The base of a palm-sized four-rotor drone carries all its other parts. Datum: midpoint of the rotors, x aft, y right, in mm.
- Guards lie on top, axes at (27.3, ±31) and (−27.3, ±36.5). Each has three M1.4 threads at 18.8 radius, 60° apart. The middle one faces the centre line; at the rear it is turned 20° forward. Inside 16.3 radius the guards' spokes, one of them at the middle thread and none at the other two, drop below the plate's top face. The 40 mm propellers need free air below.
- M2 screws: posts (−42.3, ±12.6), (52.7, 0); boards (±10, ±10); camera and battery holders (−30, ±5.5), (24.5, ±5.5).
- Motor plugs, 5.4 × 10.2 a pair, pass through at (±16, 0).
- A 1.5 mm rubber band hooks on at x −2.75, y about ±18.
- Tape, 9 × 8, sticks at (36, 0).
- The camera tilts up by 0 to 25°, to look ahead while the craft flies nose down. Its pivot is at x −30, 14 above the plate, and the lens's rim swings at 20.6 radius. The lens reaches x −50.6 at its worst tilt and must not meet a wall first.
- Loads: 50 N on the nose; 50 N inward on a guard's ring; 8 N up at a guard's outer edge.
- 300 a year, without costly tools.

The neighbours above all sit on one plane, so this is a flat plate: 1.6 mm glass-epoxy laminate, routed without a tool of its own.

The edge follows each guard at 19.9 mm radius, which leaves the propeller's air free except at three ears. Each ear has 2.3 mm radius round a 1.6 mm hole, so 1.5 mm of laminate remains. The ears end at 16.5 mm radius. The middle one is 0.2 mm clear of a spoke there, so it can't grow inward; the other two face no spoke, but if longer they would block more of the propeller's air. If one screw takes all 50 N from a ring, it presses on 1.4 × 1.6 mm of laminate with 22 MPa, which is little for it.

The nose runs forward to x −60, 9.4 mm ahead of the lens while the craft is level. Behind it a window saves mass and leaves a bar about 3.8 mm wide at its ends and 10.5 mm in the middle. Whether that bar takes 50 N is to be tested.

Forward flight sets this length. The craft then tips nose down, and the lens, high above the plate, gains on the nose. At 25° the nose has to reach 30 + 14 × tan 25° + 20.6 / cos 25° = 59.3 mm forward, so it still leads by 0.7 mm. A nose to x −52.3 saves 0.3 g and is enough on a level craft, but beyond about 6.5° the lens leads it, at 25° by 6.3 mm.

The plug windows are 7.8 × 12.6 mm, 1.2 mm clear all round. Each side has a hook with a 3.5 mm neck between two 2.2 mm slots for the band. At the tail, two windows leave a 9 mm strip for the tape. Three more windows on the centre line take out laminate between the screws.

The part in CadQuery (millimetres):

```python
"""Bottom plate."""

import math
import cadquery as cq

ROW, FRONT_Y, REAR_Y = 27.3, 36.5, 31
REAR_TURN = 20  # the rear guards are turned toward the nose
BOTTOM_T = 1.6
FRONT_POST, REAR_POST = (-42.3, 12.6), 52.7
POSTS = [FRONT_POST, (FRONT_POST[0], -FRONT_POST[1]), (REAR_POST, 0)]
M2_CLEAR = 2.2
M14_CLEAR = 1.6
ROTORS = [("rear right", ROW, REAR_Y, -90 - REAR_TURN, -1, 33, -1), ("front right", -ROW, FRONT_Y, -90, 1, 0, 1),
          ("front left", -ROW, -FRONT_Y, 90, -1, 56, -1), ("rear left", ROW, -REAR_Y, 90 + REAR_TURN, 1, 56, 1)]
LUG_CIRCLE = 18.8
LUG_ANGLES = (-60, 0, 60)
EAR_R, CUTOUT_R, EAR_BLEND = 2.3, 19.9, 1
HOOK_X, HOOK_Y, HOOK_NECK, HOOK_SLOT = -2.75, 17.9, 3.5, 2.2
NOSE_WINDOW = [(-49.8, 0, 2), (-44.2, -9.2, 2), (-36.5, -9.2, 1.5), (-36.5, 9.2, 1.5), (-44.2, 9.2, 2)]
TAIL_WINDOW = [(30, 4.5, 1), (43.5, 4.5, 1), (39, 11.8, 1.2), (30, 8.8, 1)]
PLUG_WINDOW = (7.8, 12.6, 1.5)  # length, width, corner
LIGHT_WINDOWS = [(0, 14, 22, 4), (-29.5, 8, 4.4, 1.8), (27, 8, 4.4, 1.8)]  # x, length, width, corner
CHEEK_HOLE, CHEEK_HOLE_D = (-37.3, 14.2), 3.5
STACK = 20
STACK_HOLES = [(x * STACK / 2, y * STACK / 2) for x in (-1, 1) for y in (-1, 1)]
PHASE_X = 16
PIVOT_X = -30
CRADLE_SCREW_Y = 5.5
BATTERY_X = HOOK_X
SADDLE_XS = (PIVOT_X, 2 * BATTERY_X - PIVOT_X)  # the front battery holder shares the camera holder's screws
SADDLE_SCREWS = [(x, side * CRADLE_SCREW_Y) for x in SADDLE_XS for side in (-1, 1)]


def polar(r, angle, centre=(0, 0)):
    return centre[0] + r * math.cos(math.radians(angle)), centre[1] + r * math.sin(math.radians(angle))


def belt(circles):
    """The outline drawn taut, anticlockwise, along circles (x, y, r); a negative r is a hollow curve."""
    def heading(a, b):
        lean = (b[2] - a[2]) / math.dist(a[:2], b[:2])
        return math.degrees(math.atan2(b[1] - a[1], b[0] - a[0]) - math.asin(round(lean) if abs(lean) > 1 - 1e-9 else lean))

    outline = None
    for before, here, after in zip(circles[-1:] + circles, circles, circles[1:] + circles[:1]):
        come, go, sense = heading(before, here), heading(here, after), math.copysign(1, here[2])
        middle = come + sense * (sense * (go - come) % 360) / 2
        start, via, end = (polar(here[2], a - 90, here) for a in (come, middle, go))
        if outline is None:
            outline = cq.Workplane("XY").moveTo(*start)
        outline = outline.threePointArc(via, end)
        if math.dist(end, onward := polar(after[2], go - 90, after)) > 1e-5:
            outline = outline.lineTo(*onward)
    return outline.close()


def corner(before, here, after):
    """The circle that rounds the corner (x, y, r) between its two neighbours."""
    a, b = ((cq.Vector(p[:2]) - cq.Vector(here[:2])).normalized() for p in (before, after))
    centre = cq.Vector(here[:2]) + (a + b).normalized() * (here[2] / math.sin(math.acos(a.dot(b)) / 2))
    return centre.x, centre.y, math.copysign(here[2], b.cross(a).z)


def rounded(points):
    return belt([corner(*three) for three in zip(points[-1:] + points, points, points[1:] + points[:1])])


def both_sides(half):
    return half + [(x, -y, r) for x, y, r in reversed(half) if y]


def spread(r_one, r_two, apart):
    """The angle at a centre between two points at those radii that lie so far apart."""
    return math.degrees(math.acos((r_one ** 2 + r_two ** 2 - apart ** 2) / (2 * r_one * r_two)))


def lug_points(rotor):
    return [polar(LUG_CIRCLE, rotor[3] + angle, rotor[1:3]) for angle in LUG_ANGLES]


def ears(rotor):
    """The plate's edge along one guard: three ears with the ring's cut-out between them."""
    centre, blend_r = rotor[1:3], CUTOUT_R - EAR_BLEND
    aside, chain = spread(LUG_CIRCLE, blend_r, EAR_R + EAR_BLEND), []
    for angle in (rotor[3] + a for a in reversed(LUG_ANGLES)):
        chain += [(*centre, -CUTOUT_R), (*polar(blend_r, angle + aside, centre), -EAR_BLEND), (*polar(LUG_CIRCLE, angle, centre), EAR_R), (*polar(blend_r, angle - aside, centre), -EAR_BLEND)]
    return chain[2:-1]


slot_r, slot_x = HOOK_SLOT / 2, (HOOK_NECK + HOOK_SLOT) / 2
hook = [(2, HOOK_Y + 0.4, -1.5), (HOOK_X + slot_x, HOOK_Y, -slot_r), (HOOK_X + 2.5, HOOK_Y + 2.5, 1.4),
        (HOOK_X - 2.5, HOOK_Y + 2.5, 1.4), (HOOK_X - slot_x, HOOK_Y, -slot_r), (-7.2, HOOK_Y + 0.4, -1.5)]
# The nose, to x = -60, leads the lens until the craft is tipped 25 degrees nose down
edge = [(REAR_POST, 0, 3.4), (48.2, 8.6, -4), *ears(ROTORS[0]), *hook, *ears(ROTORS[1]), (-58, 17, -12), (-56, 0, 4)]

plate = belt(both_sides(edge)).extrude(BOTTOM_T)
for window in (NOSE_WINDOW, TAIL_WINDOW, [(x, -y, r) for x, y, r in reversed(TAIL_WINDOW)]):
    plate = plate.cut(rounded(window).extrude(BOTTOM_T))
for x, length, width, r in [(-PHASE_X, *PLUG_WINDOW), (PHASE_X, *PLUG_WINDOW), *LIGHT_WINDOWS]:
    plate = plate.cut(cq.Workplane("XY", origin=(x, 0, 0)).rect(length, width).extrude(BOTTOM_T).edges("|Z").fillet(r))

result = (
    plate.faces(">Z").workplane(origin=(0, 0, 0))
    .pushPoints(POSTS + STACK_HOLES + SADDLE_SCREWS).hole(M2_CLEAR)
    .pushPoints([p for rotor in ROTORS for p in lug_points(rotor)]).hole(M14_CLEAR)
    .pushPoints([CHEEK_HOLE, (CHEEK_HOLE[0], -CHEEK_HOLE[1])]).hole(CHEEK_HOLE_D)
)
```
